Each of the two gear trains in a robot's wrist has a short cross shaft that takes torque from a bevel wheel and passes it to a spur idler of module 1, and 2,000 of these shafts are needed a year. Measured outward from the wrist's middle plane, the bevel wheel's 10 mm bore lies at 10 to 16.5 mm, a 12 × 28 × 12 mm double-row bearing at 18 to 30 mm and the idler's teeth at 31 to 39 mm; the wheel is set by a shim against the bearing. The pinion must have 17 teeth, carries up to 7.8 N m in both directions, and runs in grease.

At 7.8 N m the teeth see 7.8 / 0.0085 = 920 N. On 8 mm of face at module 1 that is about 380 MPa of root stress by the Lewis formula, too much for soft steel in reversing duty. So pinion and shaft are one piece of 16MnCr5, turned, hobbed, carburised and ground.

A separate pinion would need its own key, and its root circle is only 14.5 mm. The collar behind the teeth is 14.4 mm, just under the root, so the hob runs out freely; it is also the shoulder for the bearing.

The 12 mm seat takes the bearing. The bevel wheel sits on 10 mm with 0.02 mm of press and a 3 mm key. A 4.3 mm hole runs right through for an M4 screw, which draws wheel, shim and inner ring against the collar. Its head lies in a 7.6 mm bore, 7.5 mm deep, inside the toothed end, so nothing stands out there. At the other end a washer and a thin nut bear on the wheel's hub, which the shaft stops 0.3 mm short of; with the screw's tip they stand 3.5 mm out from it.

The model, in CadQuery:

```python
"""Cross pinion."""

import math
import cadquery as cq

SNUG = 0.02
SMALL_SEAT = 0.005
KEY_W, KEY_LENGTH, KEY_SUNK = 3, 6, 1.8  # DIN 6885 A
BACKLASH = 0.04
CARRIER_IN = 17
CARRIER_OUT = 30
SPUR_IN, SPUR_OUT = 31, 39
MODULE, TEETH = 1, 17


def polar(r, angle):
    return r * math.cos(math.radians(angle)), r * math.sin(math.radians(angle))


def flank(module, teeth, radius, backlash):
    """Half the angle that an involute tooth of 20 degrees fills at a radius."""
    pitch, pressure = module * teeth / 2, math.radians(20)
    roll = math.acos(min(1, pitch * math.cos(pressure) / radius))
    return math.degrees((math.pi / 2 - backlash / module) / teeth + math.tan(pressure) - pressure - math.tan(roll) + roll)


def tip(module, teeth):
    return module * (teeth + 2)


def thinning(module):
    """What comes off each tooth's thickness."""
    return BACKLASH * module / 2


def tooth_gap(module, teeth, dedendum, backlash):
    """One gap between involute teeth, about +x."""
    pitch = module * teeth / 2
    root, crest = pitch - dedendum * module, pitch + 1.3 * module
    start = max(root, pitch * math.cos(math.radians(20)))
    radii = (root, *[start + (crest - start) * (k / 5) ** 1.5 for k in range(6)])
    low, *curve = [polar(r, 180 / teeth - flank(module, teeth, r, backlash)) for r in radii]
    back = [(x, -y) for x, y in reversed(curve)]
    return (
        cq.Workplane("XY", origin=(0, 0, SPUR_IN))
        .moveTo(*low)
        .lineTo(*curve[0])
        .spline(curve[1:], includeCurrent=True)
        .lineTo(*back[0])
        .spline(back[1:], includeCurrent=True)
        .lineTo(low[0], -low[1])
        .close()
        .extrude(SPUR_OUT - SPUR_IN)
    )


def cut_teeth(shaft, module, teeth):
    """Spur teeth, the first on +x."""
    gap = tooth_gap(module, teeth, 1.25, thinning(module))
    for k in range(teeth):
        shaft = shaft.cut(gap.rotate((0, 0, 0), (0, 0, 1), (k + 0.5) * 360 / teeth))
    return shaft


def keyseat(d, z):
    """A key on +x of a shaft of diameter d, with its middle at z."""
    return (
        cq.Workplane("YZ", origin=(d / 2 - KEY_SUNK, 0, z))
        .slot2D(KEY_LENGTH, KEY_W, 90)
        .extrude(KEY_SUNK + 1)
    )


BEVEL_HUB = 10
DRAW_SEAT = 31.5
EDGE = 0.3

# (radius, z) corners with z rising
foot = BEVEL_HUB + 0.3
hub_r = (10 + SNUG) / 2
seat_r = (12 + SMALL_SEAT) / 2
collar_r = 14.4 / 2
tip_r = tip(MODULE, TEETH) / 2
CROSS_PINION = [
    (0, foot),
    (hub_r - EDGE, foot),
    (hub_r, foot + EDGE),
    (hub_r, CARRIER_IN),
    (seat_r - EDGE, CARRIER_IN),
    (seat_r, CARRIER_IN + EDGE),
    (seat_r, CARRIER_OUT),
    (collar_r - EDGE, CARRIER_OUT),
    (collar_r, CARRIER_OUT + EDGE),
    (collar_r, SPUR_IN),
    (tip_r, SPUR_IN),
    (tip_r, SPUR_OUT),
    (0, SPUR_OUT),
]

pinion = cq.Workplane("XZ").polyline(CROSS_PINION).close().revolve(360, (0, 0), (0, 1))
pinion = cut_teeth(pinion, MODULE, TEETH).cut(keyseat(10, 13.2))

# a screw draws wheel, shim and inner ring together
pinion = (
    pinion.faces(">Z")
    .workplane(origin=(0, 0, SPUR_OUT))
    .cboreHole(4.3, 7.6, SPUR_OUT - DRAW_SEAT)
)

result = pinion
```
